Under a drone hangs a thin sheet tray with the battery and a practice load. The sheet alone is too limp, so two beams are to carry it from one side rail to the other.

- Rails: round tubes, 16 mm across, 149 mm to either side of the middle, lying on top of the tray.
- Tray: 2 mm thick, flat underneath, 316 mm long over the rails; the beams lie against its underside and shouldn't stick out past it.
- At each crossing one M4 socket screw, head 7 mm across, comes from below and clamps beam, tray and rail.
- Worst landing: 270 N on the tray, shared by both beams, taken at mid-span.
- Depth below the tray: at most 25 mm, as the practice load hangs there.
- 3,000 a year, light, outdoors.

Each beam takes 135 N at the middle of a 298 mm span: 10 N m. A square tube, 12 × 12 mm with a 1 mm wall, has a modulus of 140 mm³, so the stress is 72 MPa and the sag about 1.3 mm. That is well inside what 6063-T6 bears, and it uses only 12 mm of the depth.

A square section gives the tray a flat seat. It is sawn to 316 mm, level with the tray's ends, and drilled.

A screw through both walls would crush so thin a tube. The upper wall therefore has a 4.5 mm hole and the lower one an 8 mm hole, through which the head passes. It then clamps only the upper wall against tray and rail, and nothing hangs below the beam. The sawn ends are broken 0.3 mm, because hands pass there.

The model, in CadQuery:

```python
"""Cross bar. x runs along it from one sawn end, so the middle between the rails is at BAR_L / 2; the tray lies on its +z side."""

import cadquery as cq

EDGE_BREAK = 0.3  # brushed onto the cut edges of the battery's case, tray and cross bars
CLEAR = {3: 3.4, 4: 4.5, 5: 5.5, 6: 6.6}  # clearance holes by screw size
RAIL_X = 149
TRAY_STEPS = [(236, 236), (272, 172), (316, 104)]
BAR, BAR_WALL, BAR_L, BAR_ACCESS_D = 12, 1, TRAY_STEPS[-1][0], 8  # two square tubes carry the tray from rail to rail

bore = (
    cq.Workplane("YZ")
    .rect(BAR - 2 * BAR_WALL, BAR - 2 * BAR_WALL)
    .extrude(BAR_L)
    .edges("|X")
    .fillet(0.5 * BAR_WALL)
)
bar = (
    cq.Workplane("YZ")
    .rect(BAR, BAR)
    .extrude(BAR_L)
    .edges("|X")
    .fillet(1.5 * BAR_WALL)
    .cut(bore)
    .faces("<X or >X")
    .edges()
    .chamfer(EDGE_BREAK)
)

bolts = cq.Workplane("XY", origin=(BAR_L / 2, 0, 0)).rarray(2 * RAIL_X, 1, 2, 1)
bar = bar.cut(bolts.circle(CLEAR[4] / 2).extrude(BAR, combine=False))
bar = bar.cut(bolts.circle(BAR_ACCESS_D / 2).extrude(-BAR, combine=False))  # the bolt's head passes up to the top wall

result = bar
```
